Each gripper has two identical sliding jaws, one turned half round the tool axis, so 200 a year. With x outward from the tool flange and z upright, they run along two 10 x 10 mm rails at x = 64.5, z = ±15, which have 3.2 mm wide slots, 2.6 deep, in every face; a link pushes each jaw at x = 51 through a pivot on a face at x = 53.5, 21 to 58 mm from the tool axis, and a finger on its front at x = 75 grips at x = 107 with 14 N, in either of two positions 12 mm apart. Screw heads 5.5 mm across and 3 high stand on the rails' fronts 66 mm from the axis, a spacer fills the gap between the rails from 66.5 mm outward, but forward only to x = 64.5, the pivot screws at the links' other ends sweep behind the jaws with heads that reach x = 56.5, and the jaws must neither jam nor touch.

The danger is that the jaw cocks like a drawer, because push and grip are 56 mm apart. The body is only 35 mm long, so I give it an arm that runs on along the rail and past the other jaw, for a guided length of 77 mm. It then slides as long as friction stays below 77 / (2 × 56) = 0.69, far above acetal on anodised aluminium.

Three ribs, 3 mm thick, run in the 3.2 mm slots and reach 1.8 mm into them. I mill ribs and ways from the back in one set-up, so they stay parallel, and then the front in soft jaws. Each arm passes the other jaw with 0.4 mm to spare.

Toward the outer end the middle part stops early to clear the spacer, and the front is relieved to pass 0.5 mm over the screw heads. Threaded inserts take the pivot and the finger, with two pairs for its two positions. An M4 thread sits in the outer end.

CAD program (CadQuery, mm):

```python
"""Carriage. One piece of bearing plastic. Its three ribs run in the rails' slots and span 77, more than the 56 from link to grip point. The link's pivot is at y = 0."""

import cadquery as cq

PITCH = {2: 0.4, 2.5: 0.45, 3: 0.5, 4: 0.7, 5: 0.8, 16: 1}
INSERT_D, INSERT_L, INSERT_HOLE = 4, 4, 8  # M3 heat-set insert
PIVOT_L = 5
PIVOT_SINK = 0.5  # its insert lies this deep, so that the shoulder is piloted
PIVOT_FREE = PIVOT_L - PIVOT_SINK
BOSS_D = 9
GRIP_HORN = 43
RAIL = 10
RAIL_X = 64.5
RAIL_Z = 15
SLIDE_PLAY, PASS_PLAY = 0.15, 0.4  # a side, on a carriage's own rail, and past the other one
CARRIAGE_Y, CARRIAGE_H, CARRIAGE_BACK, CARRIAGE_FRONT = (-18, 17), 46, 61, 75
GUIDE_END, GUIDE_X, GUIDE_Z, GUIDE_ROOT = -60, (57.5, 69), 5, 3.5  # each carriage's guide arm, which passes through the other carriage
SPINE_END, RELIEF_X = 5, 73  # further out, a carriage passes over the holder's end wall and the rail screws' heads
RIB_T, RIB_TIP, RIB_NOSE = 3, 3.2, 1  # the ribs that run in the rails' slots; the tip counts from the rail's axis
END_SCREW_X, END_THREAD, END_DRILL = 70.5, 9.5, 12  # the screw in a carriage's outer end
CRANK_T = 6
FINGER_SCREW_Y, FINGER_SCREW_Z, FINGER_SHIFT = 6, 6, 12

SIDES = (1, -1)
FINGER_SCREWS = [(FINGER_SCREW_Y, s * FINGER_SCREW_Z) for s in SIDES]
FINGER_INSERTS = [(y - shift, z) for shift in (0, FINGER_SHIFT) for y, z in FINGER_SCREWS]
PIVOT_X = GRIP_HORN + CRANK_T + PIVOT_FREE  # the face of a carriage's boss

(y0, y1), top, low = CARRIAGE_Y, CARRIAGE_H / 2, PASS_PLAY - GUIDE_Z
wall, tip = RAIL_Z - RAIL / 2 - SLIDE_PLAY, RAIL_Z - RIB_TIP
under, way = (RAIL_X + RIB_T / 2, RAIL_X + RAIL / 2 + PASS_PLAY), RAIL / 2 + SLIDE_PLAY


def level(x):
    """The (y, z) plane at x; its normal is +x."""
    return cq.Workplane("YZ", origin=(x, 0, 0))


def block(x, y, z):
    """A box between two limits along each axis."""
    return cq.Workplane(origin=(x[0], y[0], z[0])).box(
        x[1] - x[0], y[1] - y[0], z[1] - z[0], centered=False
    )


def spine(x, end, high):
    """The spine with its guide arm, from x through to the front."""
    return (
        level(x)
        .moveTo(GUIDE_END + RIB_NOSE, high)
        .lineTo(GUIDE_END, high - RIB_NOSE)
        .lineTo(GUIDE_END, GUIDE_Z + RIB_NOSE)
        .tangentArcPoint((RIB_NOSE, -RIB_NOSE))
        .lineTo(y0 - GUIDE_ROOT, GUIDE_Z)
        .tangentArcPoint((GUIDE_ROOT, -GUIDE_ROOT))
        .lineTo(y0, low)
        .lineTo(end, low)
        .lineTo(end, high)
        .close()
        .extrude(CARRIAGE_FRONT - x)
    )


rib_x = RAIL_X - RIB_T / 2
rib = [
    (y0, top),
    (y0, RAIL_Z + RIB_TIP + RIB_NOSE),
    (y0 + RIB_NOSE, RAIL_Z + RIB_TIP),
    (y1, RAIL_Z + RIB_TIP),
    (y1, top),
]

carriage = (
    level(PIVOT_X)
    .circle(BOSS_D / 2)
    .extrude(CARRIAGE_FRONT - PIVOT_X)
    .union(spine(GUIDE_X[0], SPINE_END, wall))
    .union(block((CARRIAGE_BACK, CARRIAGE_FRONT), CARRIAGE_Y, (RAIL_Z + way, top)))
    .union(block((CARRIAGE_BACK, CARRIAGE_FRONT), CARRIAGE_Y, (-top, -RAIL_Z - RAIL / 2 - PASS_PLAY)))
    .union(spine(rib_x, SPINE_END, tip))
)
for s in SIDES:
    carriage = carriage.union(
        level(rib_x).polyline([(y, s * z) for y, z in rib]).close().extrude(CARRIAGE_FRONT - rib_x)
    )
carriage = carriage.union(spine(under[0], y1, tip)).union(
    block((under[1], CARRIAGE_FRONT), CARRIAGE_Y, (-top, top))
)

for z in ((RAIL_Z - way, RAIL_Z + way), (-RAIL_Z - RAIL / 2 - PASS_PLAY, -RAIL_Z)):  # the rails' room in front of the ribs
    carriage = carriage.cut(block(under, (GUIDE_END, y1), z))
carriage = carriage.cut(
    block((GUIDE_X[1], CARRIAGE_FRONT), (GUIDE_END, y0), (-CARRIAGE_H, CARRIAGE_H))
)  # the guide arm's front

reliefs = (  # reliefs for the rail screws' heads
    level(under[1])
    .pushPoints([(y1, s * RAIL_Z) for s in SIDES])
    .slot2D(2 * (y1 - SPINE_END) + 2 * RIB_TIP, 2 * RIB_TIP)
    .extrude(RELIEF_X - under[1])
)
pivot_hole = level(PIVOT_X).circle(INSERT_D / 2).extrude(INSERT_HOLE)
finger_holes = (
    level(CARRIAGE_FRONT).pushPoints(FINGER_INSERTS).circle(INSERT_D / 2).extrude(-INSERT_L - 2)
)
carriage = carriage.cut(reliefs).cut(pivot_hole).cut(finger_holes)

for d, deep in ((4, END_THREAD), (4 - PITCH[4], END_DRILL)):
    carriage = carriage.cut(
        cq.Workplane("XZ", origin=(END_SCREW_X, y1, 0)).circle(d / 2).extrude(deep)
    )

result = carriage
```
